A window hatch in a cabinet door swings outward on an upright hinge, which would bind if the hatch were thrown right back. This link stops it first.

Positions are seen from above with the hatch shut, from the hinge's axis.
- Pin on the hatch: 118 along, 24.5 behind.
- Pin on the door: 220 along, 24.5 behind.
- Both pins are upright shoulder screws at one level, 6 mm in diameter, with 4 mm under the head.
- The hatch stops at 105° to 106°. The link must not hinder closing, because the hatch has its own inward stop.
- Load: a careless push of 100 N at the free edge, 545 from the hinge, against the open stop.
- Indoors, opened by hand whenever pressures are set.
- 200 a year.

Geometry sets the length. The two pins are 102 mm apart with the hatch shut, pass at 101 just after it starts to open, and reach 270 at 105.5°. So the link turns on the hatch's pin, and a slot runs on the door's pin and ends at 270. Its near end is at 85, 16 short of the closest approach, so it never stops the hatch from closing.

At the open stop the link pulls 97 mm from the hinge's axis, so the push becomes 100 x 545/97 = 560 N. Beside the slot, two strips of 4.85 x 3 mm carry it at 560/29 = 19 MPa. A flat strip 16 wide and 3 thick is therefore ample, and plain S235 will do.

It is laser cut, tumbled and zinc plated. The pivot hole is 6.1 and the slot 6.3 wide: 8 µm of zinc leaves both free, while 80 µm of powder on each face would close the hole and wear off in the slot.

CAD program (CadQuery, mm):

```python
"""Stay. The origin is the axis of the hatch's pin, not the hinge's; x runs along the link toward the door's pin, z up from its underside."""

import cadquery as cq

WALL = 3
SHOULDER_D = 6
SLIDE_PLAY = 0.3
STAY_W = 16
STAY_NEAR = 85
STAY_EDGE = 10
STAY_FAR = {"hatch": 270, "control door": 410}

door = "hatch"

near, far, d = STAY_NEAR, STAY_FAR[door], SHOULDER_D + SLIDE_PLAY
stay = (
    cq.Workplane("XY")
    .pushPoints([(far / 2, 0)])
    .slot2D(far + 2 * STAY_EDGE, STAY_W)
    .pushPoints([((near + far) / 2, 0)])
    .slot2D(far - near + SHOULDER_D, d)
    .pushPoints([(0, 0)])
    .circle((SHOULDER_D + 0.1) / 2)
    .extrude(WALL)
)

result = stay
```
